This wheel takes the second reduction in a small servo: an 8-tooth pinion (module 0.3, pressure angle 25°, shift +0.4) drives it 4.375:1 at 6.3 mm centres, up to 820 rpm and 37 mN m, greased. It is fixed to a hardened pinion by a seat of eight ground-down teeth, 2.54 mm across and 0.7 mm long, that ends above in a shoulder. Taking the seat's lower end as zero, the pinion rests on a fixed boss 2.8 mm across at −0.05, a wider plastic shoulder lies at −0.9, and another wheel sweeps across at +1.0; walls limit it to 11.8 mm across. A year's production needs 200,000.

The ratio asks for 35 teeth. With 8 that would want 6.45 mm centres, so the wheel is shifted by −0.87 to run at 6.3. Its tip circle becomes 10.58 mm.

Above the seat's end there is room for only 0.7 mm of wheel. The rim therefore hangs down round the boss: the face is 1.4 mm, and a recess 3.4 mm across and 0.7 deep clears the boss by 0.3 all round. This leaves 0.2 mm over the plastic shoulder and 0.3 under the passing wheel. The teeth carry 37 / 5.25 = 7 N, or 7 / (1.4 × 0.3) = 17 MPa before form and notch, which brass bears easily.

A one-sided recess suits turning, so the wheel comes from free-cutting C360 bar and is hobbed on its bore. That bore is 2.5 mm, 0.04 under the seat, and the hard stubs bite into it.

CAD program (CadQuery, mm):

```python
"""Second wheel, the way up it runs; z = 0 is the rim's lower face, 0.7 below the seat's lower end."""

from math import acos, cos, pi, radians, sin, tan
import cadquery as cq

EDGE_BREAK = 0.1
FAST_MODULE = 0.3
PRESSURE_ANGLE = 25
CLOSE_SHIFT = -0.87  # lets 8 and 35 teeth run at 6.3 mm centres instead of 6.45
FAST_THINNING = 0.04
TEETH = 35
ADDENDUM = 1
SEAT_D = 2.5
SEAT_LENGTH = 0.7
SECOND_FACE = 1.4
SECOND_RECESS_D = 3.4  # clears the fixed boss under the pinion

tip_d = FAST_MODULE * (TEETH + 2 * ADDENDUM + 2 * CLOSE_SHIFT)
root_d = FAST_MODULE * (TEETH - 2.5 + 2 * CLOSE_SHIFT)


def tooth_gaps(face):
    """All the gaps of an involute gear whose first tooth points along +x."""
    angle = radians(PRESSURE_ANGLE)
    base_r, root_r, out_r = FAST_MODULE * TEETH / 2 * cos(angle), root_d / 2, tip_d / 2 + 0.01
    thickness = FAST_MODULE * (pi / 2 + 2 * CLOSE_SHIFT * tan(angle)) - FAST_THINNING

    def flank(r, side):
        rolled = acos(min(base_r / r, 1))
        half_tooth = thickness / (FAST_MODULE * TEETH) + tan(angle) - angle - (tan(rolled) - rolled)
        turn = side * (pi / TEETH - half_tooth)
        return r * cos(turn), r * sin(turn)

    mid_r = 0.6 * base_r + 0.4 * out_r
    gap = (
        cq.Workplane("XY")
        .moveTo(*flank(root_r, -1))
        .lineTo(*flank(base_r, -1))
        .threePointArc(flank(mid_r, -1), flank(out_r, -1))
        .threePointArc((out_r, 0), flank(out_r, 1))
        .threePointArc(flank(mid_r, 1), flank(base_r, 1))
        .lineTo(*flank(root_r, 1))
        .threePointArc((root_r, 0), flank(root_r, -1))
        .close()
        .extrude(face)
        .val()
    )
    return (
        cq.Workplane("XY")
        .polarArray(0, 180 / TEETH, 360, TEETH)
        .eachpoint(lambda loc: gap.moved(loc))
    )


wheel = (
    cq.Workplane("XY")
    .circle(tip_d / 2)
    .extrude(SECOND_FACE)
    .cut(tooth_gaps(SECOND_FACE))
    .copyWorkplane(cq.Workplane("XY", origin=(0, 0, SECOND_FACE)))
    .cskHole(SEAT_D, SEAT_D + 2 * EDGE_BREAK, 90)
)
recess = cq.Workplane("XY").circle(SECOND_RECESS_D / 2).extrude(SECOND_FACE - SEAT_LENGTH)

result = wheel.cut(recess)
```
